A trumpet's upper slide tube, 13.5 mm outside, has a plain stretch 9 mm long between the feet of two braces. We want a small raised ring there as trim. It carries no load, but it is handled daily by sweaty hands and must not catch on skin or a cleaning cloth. It goes on over the end of the tube before the braces are fitted, and takes the same blue finish as the body. 4,000 are needed a year.

Since it only decorates, the ring can be small: 2.5 mm long and 15.2 mm across, so it stands 0.85 mm proud of the tube and leaves most of the 9 mm free. Its bore is 13.6 mm, which slides over the tube and leaves 0.05 mm all round for soft solder. A square edge 0.85 mm proud could catch a cloth, so the first and the last 0.5 mm taper to 14.4 mm, which eases both edges for hand and cloth. Each end face then stands only 0.45 mm proud, with a blunt corner, and 1.5 mm is left at the full 15.2 mm.

It is turned from free-cutting brass, which solders well to the brass tube, then tumbled to take off the burrs and lacquered with the body.

CAD program (CadQuery, mm):

```python
"""Band."""

import cadquery as cq

OUTER_D = 13.5
BAND = [(14.4, 0), (15.2, 0.5), (15.2, 2), (14.4, 2.5), (OUTER_D + 0.1, 2.5), (OUTER_D + 0.1, 0)]

result = (
    cq.Workplane("XZ")
    .polyline([(d / 2, z) for d, z in BAND])
    .close()
    .revolve(360, (0, 0, 0), (0, 1, 0))
)
```
